Lower half of a tabletop air controller. Datum: case centre, z from the table.
- Top shell: meets it at z 44; outline 160 x 103 mm, corners 34 mm. Its bosses end at z 40 at (±56, ±35), for 2.9 mm screws from below.
- Pump: 80 g, x 38-62. Motor in a 30 mm foam sleeve, x 11-33, axis y -12, z 21.5. Clamp screws at (22, -32) and (22, 8), seat z 21.5.
- Valve bar: screws at (-19.5, -11.5) and (-19.5, 27.5), seat z 20.4.
- Cell: 52 x 10 x 34 mm, on edge, x -44 to 8, y -44 to -34, plus a 2 mm foam pad.
- At z 44: air socket in the left end, with 13.2 x 4.6 mm posts, between which a plug's ears turn, 9.4 mm across; USB plug grip, 12.35 x 6.5 mm, at the rear, x 30.
- Feet 3 mm high.
- Parcel shocks of 50 g; the pump breathes room air.
- 20,000 a year.

In a 50 g shock the pump pulls with 39 N, so most of the inside is there to hold parts still. Two ribs cradle the sleeve on a 29 mm seat, which squeezes its 30 mm foam. Two more, 10 mm high, stand 0.6 mm from the pump's sides and catch it. Ribs 16 mm high form the cell's pocket, 11.4 mm wide, so the pad is compressed.

I mould it in PC-ABS for toughness, with 2.4 mm walls and 1.5° of draft. The socket and USB openings lie across the parting, half in each shell, so the mould needs no slides.

Clamp and bar screws cut into 2.2 mm pilots in 6.4 mm bosses. The case screws sit deep in 6.4 mm wells, inside posts that rise to z 40. A lip 1.6 mm high and 1 mm thick locates the top shell and stops at the openings.

Six 16 x 2 mm slots in the floor let the pump breathe; the feet keep them off the table.

CAD program (build123d, mm):

```python
"""Bottom shell."""

import math
from build123d import *

CASE_L, CASE_W, CASE_R = 160, 103, 34
FOOT_H = 3
WALL, RIB, DRAFT, FINE_DRAFT = 2.4, 1.4, 1.5, 0.5
FLOOR_Z = FOOT_H + WALL
PARTING_Z = 44
BASE_EDGE = 6
LIP_H = 1.6
LIP_T = 1
PLAY = 0.2
PILOT_D = 2.2
CLEAR_D = 3.3
BOSS_D = 6.4
WELL_D = 6.4
CASE_SCREWS, BOSS_MEET_Z = [(x, y) for x in (-56, 56) for y in (-35, 35)], 40
USB_X = 30
USB_OPENING = (12.8, 7)
USB_CORNER = 1
VENTS, VENT_AT, VENT_L, VENT_W, VENT_PITCH = 6, (22, 32), 16, 2, 4.5
PORT_D = 9.6
PORT_POST_SPAN, PORT_POST_H, PORT_POST_PLAY = 13.2, 4.6, 0.1
PUMP_Y, PUMP_Z, PUMP_X = -12, 21.5, 38  # the motor's axis, and its face on the pump
PUMP_DEPTH = 24
PUMP_PORT_PITCH = 15.2
SLEEVE_D = 30
SLEEVE_L = 22
SLEEVE_X = 22
STOP_L, STOP_H, STOP_Y, STOP_GAP = 10, 10, 4, 0.6  # ribs that catch the pump in a knock
SEAT_D = 29
CRADLE_PITCH = 14
CLAMP_SPAN = 40
VALVE_Z = PUMP_Z - PUMP_PORT_PITCH / 2
FRAME_H = 13
VALVE_BAR_AT = (-19.5, 8)
VALVE_SCREW_PITCH = 39
CELL_T = 10
CELL_L = 52
CELL_X = -44
CELL_Y = -34
CELL_PAD_ROOM = 1.4
CELL_POCKET_H = 16


def rounded(points, radii):
    """A polygon with a radius, or 0, at each corner."""
    with BuildSketch() as shape:
        turning = sum(a[0] * b[1] - a[1] * b[0] for a, b in zip(points, [*points[1:], points[0]]))
        Polygon(*(points if turning > 0 else points[::-1]), align=None)
        for corner, radius in zip(points, radii):
            if radius:
                fillet(shape.vertices().sort_by_distance(corner)[0], radius)
    return shape.sketch


def turned(outline, radii=()):
    """A round body about x from its outline (x, diameter), and the radii of its corners."""
    with BuildPart() as body:
        with BuildSketch():
            add(rounded([(x, d / 2) for x, d in outline], radii))
        revolve(axis=Axis.X)
    return body.part


def rod(d, start, end):
    return turned([(start, 0), (end, 0), (end, d), (start, d)])


def port_posts(play=0):
    """Square, in notches of both shells, so that the socket can't turn in the wall."""
    with BuildSketch() as posts:
        Rectangle(PORT_POST_SPAN + 2 * play, PORT_POST_H + 2 * play)
    return Plane.YZ * posts.sketch


def slab(inset, z0, z1, draft=DRAFT):
    """The case's outline, so far inside at z0, drawn in on its way to z1."""
    with BuildPart() as block:
        with BuildSketch(Plane.XY.offset(z0)):
            RectangleRounded(CASE_L - 2 * inset, CASE_W - 2 * inset, CASE_R - inset)
        extrude(amount=z1 - z0, taper=draft)
    return block.part


def tub(inset, z, radius):
    """From the parting to a rounded floor or roof at z."""
    with BuildPart() as block:
        add(slab(inset, PARTING_Z, z))
        fillet(block.faces().filter_by(Axis.Z).sort_by_distance((0, 0, z))[0].edges(), radius)
    return block.part


def post(d, z0, z1):
    """A drafted boss or core pin from z0 to its free end, d across, at z1."""
    return Rot(0, -90, 0) * turned([(z0, 0), (z1, 0), (z1, d), (z0, d + 2 * abs(z1 - z0) * math.tan(math.radians(FINE_DRAFT)))])


def rib(length, width, z0, z1, draft=FINE_DRAFT):
    with BuildPart() as part:
        with BuildSketch(Plane.XY.offset(z0)):
            Rectangle(length, width)
        extrude(amount=z1 - z0, taper=draft)
    return part.part


def wall_openings(over=1):
    """For the air socket and the USB receptacle; each shell has half of both."""
    port = Pos(-CASE_L / 2 - over, 0, PARTING_Z)
    with BuildPart() as openings:
        extrude(port * port_posts(PORT_POST_PLAY), amount=over + WALL + 1, dir=(1, 0, 0))
        with Locations(port):
            add(rod(PORT_D + 2 * PLAY, 0, over + WALL + 1))
        with BuildSketch(Plane.XZ.offset(-CASE_W / 2 - over)):
            with Locations((USB_X, PARTING_Z)):
                RectangleRounded(*USB_OPENING, USB_CORNER)
        extrude(amount=over + WALL + 1)
    return openings.part


def vent_slots():
    with BuildPart() as slots:
        with BuildSketch(Plane.XY.offset(FOOT_H)):
            with Locations(VENT_AT), GridLocations(VENT_PITCH, 0, VENTS, 1):
                SlotOverall(VENT_L, VENT_W, rotation=90)
        extrude(amount=WALL, taper=DRAFT)
    return slots.part


CLAMP_SCREWS = [(SLEEVE_X, PUMP_Y + side * CLAMP_SPAN / 2) for side in (-1, 1)]
VALVE_SCREWS = [(VALVE_BAR_AT[0], VALVE_BAR_AT[1] + side * VALVE_SCREW_PITCH / 2) for side in (-1, 1)]
VALVE_TOP = VALVE_Z + FRAME_H / 2


def screw_well():
    with BuildPart() as well:
        add(post(WELL_D, FOOT_H, BOSS_MEET_Z - WALL))
        add(post(CLEAR_D, BOSS_MEET_Z - WALL, BOSS_MEET_Z))
    return well.part


def lip_gap(length, width):
    with BuildPart() as gap:
        with BuildSketch():
            Rectangle(length, width)
        extrude(amount=LIP_H + 1, taper=-DRAFT)
    return gap.part


with BuildPart() as shell:
    add(tub(0, FOOT_H, BASE_EDGE))
    add(slab(WALL - LIP_T, PARTING_Z, PARTING_Z + LIP_H))
    add(tub(WALL, FLOOR_Z, BASE_EDGE - WALL), mode=Mode.SUBTRACT)
    add(slab(WALL, PARTING_Z, PARTING_Z + LIP_H, -DRAFT), mode=Mode.SUBTRACT)
    with Locations((-CASE_L / 2, 0, PARTING_Z)):  # the lip stops at the openings
        add(lip_gap(4 * WALL, PORT_POST_SPAN + 2), mode=Mode.SUBTRACT)
    with Locations((USB_X, CASE_W / 2, PARTING_Z)):
        add(lip_gap(USB_OPENING[0] + 2, 4 * WALL), mode=Mode.SUBTRACT)
    add(wall_openings(), mode=Mode.SUBTRACT)
    # cradle for the pump motor
    with Locations(*((SLEEVE_X + side * CRADLE_PITCH / 2, PUMP_Y) for side in (-1, 1))):
        add(rib(RIB + 0.2, SLEEVE_D + 2, FLOOR_Z, PUMP_Z - 6))
    with Locations((SLEEVE_X, PUMP_Y, PUMP_Z)):
        add(rod(SEAT_D, -SLEEVE_L / 2, SLEEVE_L / 2), mode=Mode.SUBTRACT)
    with Locations((PUMP_X + PUMP_DEPTH / 2, STOP_Y)), GridLocations(PUMP_DEPTH + 2 * STOP_GAP + STOP_L, 0, 2, 1):
        add(rib(STOP_L, RIB, FLOOR_Z, FLOOR_Z + STOP_H))
    # pocket for the cell and its pad
    with Locations((CELL_X + CELL_L / 2, CELL_Y + (CELL_PAD_ROOM - CELL_T) / 2)):
        length, width = CELL_L + 0.6, CELL_T + CELL_PAD_ROOM
        add(rib(length + 2 * RIB, width + 2 * RIB, FLOOR_Z, FLOOR_Z + CELL_POCKET_H))
        add(rib(length, width, FLOOR_Z, FLOOR_Z + CELL_POCKET_H, -FINE_DRAFT), mode=Mode.SUBTRACT)
    for places, top in ((CLAMP_SCREWS, PUMP_Z), (VALVE_SCREWS, VALVE_TOP)):
        with Locations(*places):
            add(post(BOSS_D, FLOOR_Z, top))
            add(post(PILOT_D, top, FLOOR_Z), mode=Mode.SUBTRACT)
    # wells for the case screws
    with Locations(*CASE_SCREWS):
        add(post(WELL_D + 2 * RIB, FLOOR_Z, BOSS_MEET_Z))
        add(screw_well(), mode=Mode.SUBTRACT)
    add(vent_slots(), mode=Mode.SUBTRACT)

result = shell.part
```
